A cover encloses the right end of a saw's moving bridge. This part forms its roof and outer side; other panels close the rest. Heights are from the top of the carriage plate, distances outboard from the side beam's centreline.

1. The carriage is 24 mm thick and 620 mm long. Its outer edge is at 143 mm.
2. The inner panel stands 153 mm inboard. Bellows behind it reach 474 mm high.
3. The front panel is upright to 215 mm, then leans back 16.4°.
4. The rail's seat is 79 mm below datum. Splashing water must be kept off rail and rack from outside.
5. A cable arm leaves outboard under the carriage, 180 to 270 mm behind its middle.
6. A fixed post's socket stands at 247 mm. Keep a hand's gap of 100 mm to it.
7. The cover is lifted off for service.

The post decides the width: 247 less 100 leaves 147 mm, and the hood's outer face is at 146 mm, 101 mm from the socket. At 145 mm, just the carriage's edge plus the sheet, the wall would have no play beside the plate, and once coated it would bind there as the cover goes on and off. So wall, skirt and chamfer stand 1 mm further out, and the roof is as much wider. Lengthwise the fit would be as tight: the front and back panels close on the hood's ends, and the carriage is 620 mm long. So the hood is 621 mm long, with half a millimetre over at each end. The designer of the other panels is asked to match this: front and back panels 1 mm wider, and the inner panel 1 mm longer.

It is 2 mm DC01, laser-cut and folded, light enough to lift with the rest of the cover. The wall rises to 418 mm, turns in over a 120 mm chamfer, and runs level at 538 mm to the inner panel, well above the bellows. The front edges of chamfer and roof follow the leaning front panel, so the two meet in one welded seam.

Below the carriage a skirt hangs to -134 mm, 55 mm lower than the rail's seat, and shields rail and rack along its 480 mm. It stops 170 mm behind the middle, 10 mm short of the cable arm. The arm drops to -81 mm outside and screens its own 90 mm, but behind it the carriage's last 40 mm would be open to splashes. So a second piece of skirt, equally deep, runs from 280 mm behind the middle to the hood's end. A 10 mm slit stays open on each side of the arm.

Beyond the carriage rail and rack lie bare: this cover cannot keep water off them there, and the side beam needs a guard of its own. Its designer is asked for a fixed 2 mm sheet along the whole beam, upright between 154 and 156 mm, so 8 mm outside the skirt. Its top is at -40 mm, 10 mm above the rail and 12 mm below the cable arm, and its brackets must pass under the skirt. It stops water that comes in level or from below, but what falls in over its edge still reaches rail and rack. Bellows along the beam would stop that too, but folded up they would take travel at both ends. That choice is the lead engineer's.

Powder coating follows the welding.

The part in CadQuery (millimetres):

```python
"""Right hood. Top, chamfer and outer wall of the bridge's end cover."""

import math
import cadquery as cq

GROUND = 24
SKIN = 2  # sheet of the covers
HOOD_PLAY = 1  # across and along the carriage, so that the coated cover slips over it
CARRIAGE_IN, CARRIAGE_OUT, CARRIAGE_HALF = -153, 143, 310
HOOD_TOP, HOOD_CREASE, HOOD_LEAN, HOOD_CHAMFER, HOOD_SKIRT = 538, 215, 95, 120, -134


def hood_lean(z):
    """How far the end cover's front has leant back at that height."""
    return HOOD_LEAN * (z - HOOD_CREASE) / (HOOD_TOP - HOOD_CREASE)


out, shoulder, front = CARRIAGE_OUT + HOOD_PLAY + SKIN, HOOD_TOP - HOOD_CHAMFER, CARRIAGE_HALF + HOOD_PLAY / 2
shoulder_front, top_front = (hood_lean(z) + 0.6 - front for z in (shoulder, HOOD_TOP))

# folded sheet: outer wall, chamfer and top
bend = math.tan(math.radians(45 / 2))
inset = SKIN * bend
outer = [(out, shoulder), (out - HOOD_CHAMFER, HOOD_TOP)]
inner = [(out - HOOD_CHAMFER - inset, HOOD_TOP - SKIN), (out - SKIN, shoulder - inset)]
middle = (front + shoulder_front) / 2


def creases(corners):
    """Selects the two long edges at the corners (x, z)."""
    first, second = (cq.selectors.NearestToPointSelector((x, middle, z)) for x, z in corners)
    return first + second


hood = (
    cq.Workplane("XZ", origin=(0, front, 0))
    .polyline([(out, -GROUND), *outer, (CARRIAGE_IN, HOOD_TOP), (CARRIAGE_IN, HOOD_TOP - SKIN), *inner, (out - SKIN, -GROUND)])
    .close()
    .extrude(front - shoulder_front)
    .edges(creases(outer)).fillet(2 * SKIN)
    .edges(creases(inner)).fillet(SKIN)
)

# the front leans back along the chamfer, between its bends
setback = 2 * SKIN * bend
length = HOOD_CHAMFER * math.sqrt(2) - 2 * setback
step = setback / math.sqrt(2)
chamfer_plane = cq.Plane(origin=(out - step, 0, shoulder + step), xDir=(-1, 0, 1), normal=(-1, 0, -1))
lean = (
    cq.Workplane(chamfer_plane)
    .polyline([(0, shoulder_front), (length, top_front), (length + 200, top_front), (length + 200, -front), (0, -front)])
    .close()
    .extrude(200, both=True)
)
hood = hood.cut(lean)

# outer wall, with the skirt over the guide and on behind the cable arm
wall = (
    cq.Workplane("YZ", origin=(out - SKIN, 0, 0))
    .polyline([
        (-front, HOOD_SKIRT), (170, HOOD_SKIRT), (170, -GROUND), (280, -GROUND), (280, HOOD_SKIRT), (front, HOOD_SKIRT),
        (front, shoulder - 2), (shoulder_front, shoulder - 2), (-front, HOOD_CREASE - 1),
    ])
    .close()
    .extrude(SKIN)
)

result = hood.union(wall)
```
